One of two parallel links that carry a gripper's finger, this one also drives it. It turns on a 4 mm pin in a slot 20.2 wide, and carries the finger on a second pin 78 further on. A sliding spool with a groove of 8.1 has to rock it, from 17° outward to 14.5° inward; the groove acts 20 from the first pin, toward the gripper's axis, with up to 367 N. The other link's pins lie 21 outward and 28 back from this link's pins. The finger takes both links in a slot 20.2 wide, which its two 4 mm pins cross. The other link is 12 thick and 15 wide where the two links come close. People work beside the gripper, so no gap over 3 mm may open between the links in which a fingertip could be crushed. Quantity: 150 a year.

Link, crank and guard share one outline, so I mill them in one piece from 6061-T6 flat bar, 20 wide to fill the slot with 0.2 of play. The pin holes are reamed to 4.1.

The crank stands square to the link and ends in a round nose of 8, which rolls and slides in the groove. Its arm is 5 thick. At the link's edge 367 N has a lever of 15, so 5.5 N m on 83 mm³ gives 66 MPa.

Two shields, 2.3 thick, reach 19.3 out from the pins' line and straddle the other link with 0.2 on each side. Fully open, that link's near edge is at 22.3, so 3 remains. As the gripper closes, the link sinks between them. A notch 7 wide in each shield lets the finger's outer pin in. Left bare, these notches would miss the 3 mm limit: fully open they would lie 7 wide, and as the gripper closes, the pin and the finger's cheeks could catch a fingertip there. No notch that lets a 4 mm pin in keeps to 3, so the finger's cheeks, which run outside the shields, have to cover them. I have asked the finger's designer to extend the cheeks to 2 inward and 40 back from this link's second pin. Fully open, the notches reach 0.2 inward and 38.3 back, so they lie covered. Without these cheeks the link mustn't run beside people.

The part in CadQuery (millimetres):

```python
"""Inner link. Its shields close the gap to the outer link, in which a finger could be crushed."""

import math
import cadquery as cq

OUTER_PIVOT, INNER_PIVOT, LINK_L, CRANK_L, NOSE_D = (55, 42), (34, 70), 78, 20, 8  # (r, z)
OPEN, SHUT = 17, -14.5  # the links' angles
LINK_W, OUTER_LINK_T, INNER_LINK_T, PIN_D, LINK_PLAY = 20, 12, 10, 4, 0.2
LINK_POCKET_Z = 42
LINK_POCKET = (22, 4.5, 2.5)
WAIST_W = 15
LINK_GAP = 3
SHIELD_TOP = 70
SHIELD_NOTCH = 7

KNUCKLE = (OUTER_PIVOT[0] - INNER_PIVOT[0], OUTER_PIVOT[1] - INNER_PIVOT[1])  # from the inner pin to the outer
CHANNEL_W = WAIST_W + 2 * LINK_PLAY


def outer_tip(angle):
    """The outer link's far pin, seen from the inner link."""
    a = math.radians(angle)
    across = KNUCKLE[0] * math.cos(a) - KNUCKLE[1] * math.sin(a)
    along = KNUCKLE[0] * math.sin(a) + KNUCKLE[1] * math.cos(a)
    return across, LINK_L + along


SHIELD_X = round(outer_tip(OPEN)[0] - OUTER_LINK_T / 2 - LINK_GAP, 1)

side_x = INNER_LINK_T / 2
link = (
    cq.Workplane("XZ")
    .center(0, LINK_L / 2)
    .slot2D(LINK_L + INNER_LINK_T, INNER_LINK_T, 90)
    .extrude(LINK_W / 2, both=True)
)

# the crank, whose nose runs in the spool
crank = cq.Workplane("XZ").center(-CRANK_L / 2, 0).rect(CRANK_L, 5).extrude(LINK_W / 2, both=True)
nose = cq.Workplane("XZ").center(-CRANK_L, 0).circle(NOSE_D / 2).extrude(LINK_W / 2, both=True)
link = (
    link.union(crank)
    .union(nose)
    .edges("|Y")
    .filter(lambda e: abs(abs(e.Center().z) - 2.5) < 0.01)
    .fillet(3.3)
)

shield = (
    cq.Workplane("XZ")
    .polyline([(0, -side_x), (SHIELD_X, -side_x), (SHIELD_X, SHIELD_TOP), (0, SHIELD_TOP)])
    .close()
    .extrude(LINK_W / 2, both=True)
)
link = (
    link.union(shield)
    .edges("|Y")
    .filter(lambda e: e.Center().x > SHIELD_X - 1 or abs(e.Center().z - SHIELD_TOP) < 0.01)
    .fillet(3.3)
)

# for that pin; the finger's cheeks must cover it
(x0, z0), (x1, z1) = outer_tip(0), outer_tip(SHUT)
notch = (
    cq.Workplane("XZ")
    .center(x0, z0)
    .slot2D(
        2 * math.hypot(x1 - x0, z1 - z0) + SHIELD_NOTCH,
        SHIELD_NOTCH,
        math.degrees(math.atan2(z0 - z1, x0 - x1)),
    )
    .extrude(LINK_W, both=True)
)
channel = cq.Workplane("XY").box(LINK_L - side_x, CHANNEL_W, 2 * LINK_L).translate(((side_x + LINK_L) / 2, 0, 0))
link = link.cut(notch).cut(channel)

for y in (-LINK_W / 2, LINK_W / 2 - LINK_POCKET[2]):
    pocket = (
        cq.Workplane("XZ", origin=(0, y, LINK_POCKET_Z))
        .slot2D(LINK_POCKET[0], LINK_POCKET[1], 90)
        .extrude(-LINK_POCKET[2])
    )
    link = link.cut(pocket)

pins = (
    cq.Workplane("XZ")
    .pushPoints([(0, 0), (0, LINK_L)])
    .circle((PIN_D + 0.1) / 2)
    .extrude(LINK_W, both=True)
)
result = link.cut(pins)
```
